A robot vacuum finds its dock by four infrared beams, each with its own code. Design the part that shapes the beams. Heights are from the floor, x from the dock's centre line.

- Four lamps sit on a circuit board at x -20, -4, 4 and 20, height 72.
- The beams leave through a flat window whose back is 16 mm in front of the board.
- No lamp may light another's field from inside the dock.
- The two inner beams must meet on the centre line with sharp edges, since the robot steers by that line.
- The window has screw bosses, 5 mm across, at x ±33, heights 58 and 75. The board is screwed onto them.
- Free room: x ±40, heights 61 to 80.
- It should need no fasteners of its own.
- 60,000 a year.

Each lamp gets its own cell, in black ABS so that stray light is absorbed and doesn't leak through the 1.2 mm walls. The cells are open toward the board and have a slit in a 1.5 mm front wall. The longer the way from lamp to slit, the sharper the beam's edge, so the part fills the whole depth between board and window, less 0.05 mm.

Between the two inner slits stands a mask 7.2 mm wide. Its edges lie 0.4 mm inside the lamps' centres. Over 16 mm, that lets each inner beam pass straight ahead by only about 1.5 degrees, so the two overlap in a narrow strip on the centre line. On the outer side each slit opens to about 24 degrees.

Two ears with 5.2 mm holes slip over the window's upper bosses and fix the position. The board then closes the cells and traps the part, so it needs no screws. The cells and slits all open along one direction, so a simple two-plate mould will do.

The part in CadQuery (millimetres):

```python
"""Beacon baffle."""

import cadquery as cq

WALL = 2
DRAFT = 0.6  # degrees
SMALL_BOSS = 4.6

RECESS_Y = -59
BEACON_Y = -41
BEACON_SCREWS = [(s * 33, z) for s in (1, -1) for z in (58, 75)]
BEAMS = (-20, -4, 4, 20)
BAFFLE_Z = (66, 78)
BAFFLE_END = 29
BAFFLE_WALL = 1.2


def make_beacon_baffle():  # black; the middle mask gives the two inner beams a sharp edge on the dock's axis
    front, back, (low, high), wall = RECESS_Y + WALL, BEACON_Y - 0.05, BAFFLE_Z, BAFFLE_WALL
    middle, height = (low + high) / 2, high - low
    ears, split = [p for p in BEACON_SCREWS if p[1] > low], (BEAMS[2] + BEAMS[3]) / 2
    cells = [(wall / 2, split - wall / 2), (split + wall / 2, BAFFLE_END - wall)]
    slits = [(BEAMS[2] - 0.4, split - 1), (BEAMS[3] - 0.4, BAFFLE_END - wall - 0.4)]
    front_plane = cq.Workplane("XZ", origin=(0, front, 0))

    baffle = (
        cq.Workplane("ZX", origin=(0, front, 0))
        .center(middle, 0)
        .rect(height, 2 * BAFFLE_END)
        .extrude(back - front, taper=DRAFT)
    )

    # ears round two of the window's bosses
    baffle = baffle.union(
        front_plane.pushPoints([(0.9 * x, z) for x, z in ears])
        .slot2D(0.2 * abs(ears[0][0]) + 8, 8)
        .extrude(-1.5)
    )

    outlines = cq.Sketch()
    for a, b in cells:
        outlines = outlines.push([(s * (a + b) / 2, middle) for s in (1, -1)]).rect(b - a, height - 2 * (wall + 0.1))
    outlines = outlines.reset().vertices().fillet(0.9).reset()
    rooms = (
        cq.Workplane("XZ", origin=(0, back, 0))
        .placeSketch(outlines)
        .extrude(back - (front + 1.5), taper=DRAFT)
        .faces("<Y")
        .edges()
        .fillet(wall / 2)
    )
    baffle = baffle.cut(rooms)

    for a, b in slits:
        baffle = baffle.cut(
            front_plane.pushPoints([(s * (a + b) / 2, middle) for s in (1, -1)])
            .rect(b - a, height - 2 * (wall + 0.5))
            .extrude(-1.5)
        )

    return baffle.cut(front_plane.pushPoints(ears).circle((SMALL_BOSS + 0.6) / 2).extrude(-1.5))


result = make_beacon_baffle()
```
